Each rear castor of a warehouse robot hangs from a part on the outside of a steel frame wall, its underside 100 mm above the floor. Measured out from the wall, and fore and aft from the castor's swivel axis, that axis is 72 mm out; its plate has an M8 pattern 90 mm across and 60 fore and aft, and its wheels trail by 22. The worst load is 2.8 kN.

On top, the left side carries a circuit board on M3 posts 15 and 117 mm out, 66 ahead of and 20 behind the axis. The right side carries a contactor (M4 at 50.5 and 117.5 out, 49 ahead) and a breaker (M4 at 13.6 out, 63 behind, and 84.5 out, 38.6 behind). Amplifiers end 74 mm ahead of the axis. The cover's inside corner has a radius of 120 about a point 42 out and 38 ahead. 600 a year.

A flat plate does this job, and if it carries every hole it serves both sides turned over. That means one part number and one laser program.

It is S355, 8 mm thick and welded to the wall, 130 mm out from it and 150 along it. With the castor trailing outward, 2.8 kN acts 94 mm from the wall. That is 263 N m on 150 x 8²/6 = 1,600 mm³, or about 165 MPa of 355 at the root. Eight millimetres is also deep enough for M8 threads, so the castor is screwed on from below without nuts.

On the right, a corner of the breaker's foot comes within 1.4 mm of the wall, 44 mm behind the axis, and would ride up on a fillet there. So the top weld on that side leaves out 25 mm, from 38 to 63 behind the axis; the one underneath runs through. Even if only the other 125 mm carried, the root would see about 197 MPa.

The front edge stops 1 mm short of the amplifiers. The outer rear corner follows the cover 6 mm inside it, mostly on an arc of radius 114. Four M8, four M4 and four M3 holes take the castor and the electrics of either side.

The part in FreeCAD (millimetres):

```python
"""Castor shelf. Drawn as it lies on the left, welded to the wall; the right one is turned over. The castor is screwed to it from below.

x and y run from the robot's middle, to the left and to the tail: the wall's outer face is x = 158, and the castor's swivel axis is x = 230, y = 335. The underside is z = 0.

On the right, the weld on top leaves out y = 373 to 398, where the breaker's foot comes close to the wall.
"""

import math
import FreeCAD as App
import Part
from FreeCAD import Vector

LENGTH, WIDTH, NOSE_R, CORNER_R = 950, 680, 690, 140  # the whole robot's outline, over its rubber bumpers
BREAKER_X = 218
WALL_X = 150
WALL_T = 8
WALL_OUT = WALL_X + WALL_T
CASTOR_X = 230
CASTOR_Y = 335
CASTOR_PATTERN = (90, 60)
SHELF_X, SHELF_Y, SHELF_IN, SHELF_T = 288, (262, 412), 26, 8


def place(x, y, z=0, turn=0):
    """A placement at x, y, z, turned about z."""
    return App.Placement(Vector(x, y, z), App.Rotation(Vector(0, 0, 1), turn))


CONTACTOR, CONTACTOR_AT = (42, 56, 38), place(-242, 286, turn=90)
BREAKER, BREAKER_IN, BREAKER_LEVER = (47, 64, 38), 21, (8, 14, 10)
EAR = 11
POWER_HOLES = (102, 86)
POWER_AT = place(224, 312)
SIDES = (1, -1)


def polar(radius, angle, about=(0, 0)):
    return about[0] + radius * math.cos(math.radians(angle)), about[1] + radius * math.sin(math.radians(angle))


def corners(dx, dy, about=(0, 0)):
    return [(about[0] + a * dx / 2, about[1] + b * dy / 2) for a in SIDES for b in SIDES]


def ear_holes(size, about=(0, 0)):
    """Where the screws of a cased unit go: one in each ear, two if the unit is wide."""
    across = [0] if size[0] < 70 else [s * (size[0] / 2 - 30) for s in SIDES]
    return [(about[0] + x, about[1] + s * (size[1] + EAR) / 2) for x in across for s in SIDES]


def spots(at, holes):
    """Where the holes of a placed unit lie in x and y."""
    points = [at.multVec(Vector(x, y, 0)) for x, y in holes]
    return [(p.x, p.y) for p in points]


def on_nose(x, z, inset, lean=0):
    """A place on the nose's arc, its z pointing outward and tilted up by lean; at 90 it points straight up."""
    angle = math.degrees(math.asin(x / (NOSE_R - inset)))
    tilt = App.Placement(Vector(0, inset - NOSE_R, 0), App.Rotation(Vector(1, 0, 0), 90 - lean))
    return place(0, NOSE_R - LENGTH / 2, z, angle) * tilt


BODY = (LENGTH, WIDTH, NOSE_R, CORNER_R)
BREAKER_AT = place(0, 0, turn=180) * on_nose(BREAKER_X, 0, BREAKER_IN, 90) * place(0, BREAKER_LEVER[0] + 2 + BREAKER[0] / 2, turn=90)
SHELF_UNITS = spots(CONTACTOR_AT, ear_holes(CONTACTOR)) + spots(BREAKER_AT, ear_holes(BREAKER))
POWER_POSTS = spots(POWER_AT, corners(*POWER_HOLES))
SHELF_TAPS = {8: corners(*CASTOR_PATTERN, (CASTOR_X, CASTOR_Y)), 4: [(-x, y) for x, y in SHELF_UNITS], 3: POWER_POSTS}


def plan_arcs(sizes, inset):
    """Half width, y of the corners' centres, half angle of the nose, and the two radii of a plan outline."""
    length, width, nose, corner = sizes
    angle = math.degrees(math.asin((width / 2 - corner) / (nose - corner)))
    return width / 2 - inset, length / 2 - nose + polar(nose - corner, angle)[0], angle, nose - inset, corner - inset


def plan(sizes, inset=0):
    """A plan outline with straight sides, arched ends and round corners, moved in by inset."""
    x, y, angle, nose, corner = plan_arcs(sizes, inset)
    tx, ty = polar(corner, 90 - angle, (x - corner, y))
    mx, my = polar(corner, (90 - angle) / 2, (x - corner, y))
    tip = sizes[0] / 2 - inset
    edges = []
    for s in SIDES:
        side = Vector(s * x, s * y, 0)
        start = Vector(s * tx, s * ty, 0)
        end = Vector(-s * tx, s * ty, 0)
        far_side = Vector(-s * x, s * y, 0)
        edges += [
            Part.LineSegment(Vector(s * x, -s * y, 0), side).toShape(),
            Part.Arc(side, Vector(s * mx, s * my, 0), start).toShape(),
            Part.Arc(start, Vector(0, s * tip, 0), end).toShape(),
            Part.Arc(end, Vector(-s * mx, s * my, 0), far_side).toShape(),
        ]
    return Part.Face(Part.Wire(edges))


shelf = Part.makeBox(SHELF_X - WALL_OUT, SHELF_Y[1] - SHELF_Y[0], SHELF_T, Vector(WALL_OUT, SHELF_Y[0], 0))
shelf = shelf.common(plan(BODY, SHELF_IN).extrude(Vector(0, 0, SHELF_T)))
for d, holes in SHELF_TAPS.items():
    for x, y in holes:
        shelf = shelf.cut(Part.makeCylinder(d / 2, SHELF_T + 2, Vector(x, y, -1)))

result = shelf
Part.show(result)
```
